Inside each wrist joint of a robot arm, a hollow motor shaft turns at up to 3,000 rpm. Design the cover that closes the motor's room and holds the shaft's rear bearing (12 x 21 x 5 mm).

The datum is the ledge in the housing that the cover rests on: 74 mm bore outside, about 61 mm inside. The bearing lies 0.5 to 5.5 mm behind the ledge. Screw heads on the rotor, up to 13 mm from its axis, come within 0.6 mm in front of it; an encoder's hub begins 9 mm behind it.

Three M2.5 threads sit in the ledge at 33.3 mm radius, at 60, 180 and 300°; studs there also carry a circuit board. A brake solenoid with an M6 neck, 3 mm long, and an 11 mm body behind it belongs at 19 mm radius and 120°; its pin takes 19 N sideways. Wires in 4.5 mm grommets pass at 33.6 mm radius, 0°, and at 25.5 mm, 290°. All angles run anticlockwise, seen from the motor.

The room is dry. We build three a year.

The bearing has to run true to the housing's bore, so I turn the shield from 6061 and cut rim and bearing seat to one axis. The rim is 74 g6 (73.971 to 73.990 mm, anodised), and drawn at 73.98 mm. In a bore of 74.00 mm, a rim a tenth smaller than the bore would let the bearing sit 0.05 mm off the axis; this one leaves at most 0.015 mm. I ask the housing's designer to hold the bore to H7 (74.000 to 74.030 mm), so that it is never more than 0.03 mm.

Nothing may stand in front of the ledge near the shaft, where rotor screws pass at 0.6 mm. So the front is flat and the bearing's hub grows backward. The web is 2.5 mm thick. The hub is 26.4 mm across and ends 6.7 mm behind the ledge, which leaves 2.3 mm to the encoder.

The seat is 20.99 mm for a light press on the outer ring. A lip of 1.2 mm at its rear stops the bearing 0.5 mm below the front face.

Three 2.9 mm holes let the board's studs clamp the shield as well, which saves a set of screws. The solenoid screws straight into the web: 19 N is little for an M6 thread, even a short one. The neck comes 0.5 mm out of the front, but 3 mm outside the screw heads; the solenoid's body clears the hub by 0.3 mm. Two 4.5 mm holes take the grommets. The shield is anodised with its seat masked.

CAD program (CadQuery, mm):

```python
"""Small end shield. The housing's ledge lies at z = -75.5, and z points forward, to the motor."""

import math
import cadquery as cq

CLEAR = {2.5: 2.9, 3: 3.4, 4: 4.5, 5: 5.5, 6: 6.6, 8: 9, 10: 11}
JOURNAL_PRESS = 0.01
WIRE = (33.6, 4.5)
STATOR = (60, 43)
CHAMBER = (74, 75.5)
WEB = 2.5
BEARING = (21, 5)
PIN_R = 19
POSTS = (33.3, 2.5)
BRAKE_ANGLE = 120
LEAD_ANGLE = 290
POST_ANGLE = 60


def polar(r, angle):
    return r * math.cos(math.radians(angle)), r * math.sin(math.radians(angle))


lead_at = polar((STATOR[0] + STATOR[1]) / 4 - 0.3, LEAD_ANGLE)

# The rim centres the bearing in the housing's bore: 74 g6, drawn at the middle of its limits
r, z, seat = CHAMBER[0] / 2 - 0.01, -CHAMBER[1], (BEARING[0] - JOURNAL_PRESS) / 2
back = z - 0.5 - BEARING[1]

shield = (
    cq.Workplane("XZ")
    .polyline([
        (seat, z - 0.4), (seat + 0.4, z),
        (r - 0.4, z), (r, z - 0.4),
        (r, z - WEB + 0.3), (r - 0.3, z - WEB),
        (seat + 2.7, z - WEB),
        (seat + 2.7, back - 0.9), (seat + 2.4, back - 1.2),
        (seat - 1.5, back - 1.2), (seat - 1.5, back), (seat, back),
    ])
    .close()
    .revolve(360, (0, 0), (0, 1))
)

shield = (
    shield.copyWorkplane(cq.Workplane("XY", origin=(0, 0, z)))
    .polarArray(POSTS[0], POST_ANGLE, 360, 3)
    .hole(CLEAR[POSTS[1]], WEB)
    .pushPoints([polar(PIN_R, BRAKE_ANGLE)])
    .hole(6, WEB)
    .pushPoints([(WIRE[0], 0), lead_at])
    .hole(WIRE[1], WEB)
)

result = shield
```
